Curved outer panels on a robot's two air ducts must come off by hand, without screws, for filter changes. Five fasteners hold the panels of each duct. Radii are from the column's axis.
- Panel: ASA, inside radius 222, 151 mm wide.
- Duct: 126 mm wide outside, side walls of 1 mm steel. At each fastener both walls have a notch 3.4 mm high, with its floor at radius 203.3, and a window from 176 to 184.
- The lower fasteners also press a flat filter, whose front lies at radius 203.3.
- The uppermost carries a 6 x 3 mm magnet at radius 210, in the middle, for a switch. One part is wanted for all places.
- Foam seals push outward with about 7 N on each fastener. It must hold several times that, yet let go by hand.
- 4,000 a year.

Arms and body lie in one plane, so a flat profile can be both rib and spring. I laser cut it from 3 mm ABS, which slides into the 3.4 mm notches and can be cemented behind the ASA panel.

The outer edge follows radius 222 and supports the panel over 144 mm. The straight underside at 203.3 rests in the notches and on the filter. The radius between underside and arm is only 0.2 mm, because the outer corner of the duct's wall lies 0.1 mm from the arm. A 1 mm radius would meet that corner and hold the clip 0.56 mm too far out, where the barbs would enter their windows by only about 0.2 mm. With 0.2 mm the clip stays 0.03 mm off its seat, which is within the barbs' play of 0.08 mm, so they enter fully. The arm's root is strained by about 0.9% as it snaps; the sharper corner roughly doubles that, which ABS still bears.

On each side an arm 3 mm thick reaches 25 mm down outside the duct. Once the clip seats, its barb enters the window by 0.8 mm. The entry ramp is shallow, about 23°, so the panel clicks on lightly. The holding ramp is 52°: steep enough to grip, but not a dead lock. I estimate release at 30 N, four times the seal's push; this has to be tested.

Every clip has the 6.1 mm magnet hole, so there is only one part.

CAD program (FreeCAD, mm):

```python
"""Panel clip. A rib behind a side panel; its two arms snap over the duct, and their 52 degree ramps let go at a pull of 30 N, four times its share of the gasket's push."""

import math

import FreeCAD as App
import Part
from FreeCAD import Vector

WALL = 3  # all formed and rolled covers
COLUMN_R = 225
DUCT_HALF = 63
CLIP_T = 3
CLIP_SEAT = 203.3
CLIP_BARB = 184
MAGNET_R = 210
MAGNET_D = 6
INNER_R = COLUMN_R - WALL


def outline(*corners):
    """A face from its corners (x, y), or (x, y, radius) where they are round."""
    points = [Vector(corner[0], corner[1], 0) for corner in corners]
    turns = []
    for i, corner in enumerate(corners):
        point = points[i]
        if len(corner) == 2:
            turns.append([point])
            continue
        radius = corner[2]
        back = (points[i - 1] - point).normalize()
        ahead = (points[(i + 1) % len(points)] - point).normalize()
        half = back.getAngle(ahead) / 2
        length = radius / math.tan(half)
        middle = (back + ahead).normalize() * (radius / math.sin(half) - radius)
        turns.append([point + back * length, point + middle, point + ahead * length])

    edges = []
    for turn, following in zip(turns, turns[1:] + turns[:1]):
        if len(turn) == 3:
            edges.append(Part.Arc(*turn).toShape())
        edges.append(Part.LineSegment(turn[-1], following[0]).toShape())
    return Part.Face(Part.Wire(edges))


def both_sides(*corners):
    """The corners and their mirror image in x."""
    return [*corners, *[(-corner[0], *corner[1:]) for corner in corners[::-1]]]


arm = DUCT_HALF + 0.1  # the inner corner at its root is nearly sharp, so that the duct's wall fits into it
profile = outline(*both_sides(
    (arm, CLIP_SEAT, 0.2),
    (arm, CLIP_BARB),
    (arm - 0.9, CLIP_BARB - 0.7),
    (arm - 0.9, CLIP_BARB - 2),
    (arm + 0.8, CLIP_BARB - 6),
    (arm + 3, CLIP_BARB - 6),
    (arm + 3, CLIP_SEAT, 1),
    (arm + 9, CLIP_SEAT),
    (arm + 9, COLUMN_R),
))
clip = profile.extrude(Vector(0, 0, CLIP_T))
clip = clip.common(Part.makeCylinder(INNER_R, CLIP_T))
clip = clip.cut(Part.makeCylinder((MAGNET_D + 0.1) / 2, CLIP_T + 2, Vector(0, MAGNET_R, -1)))

result = clip
Part.show(result)
```
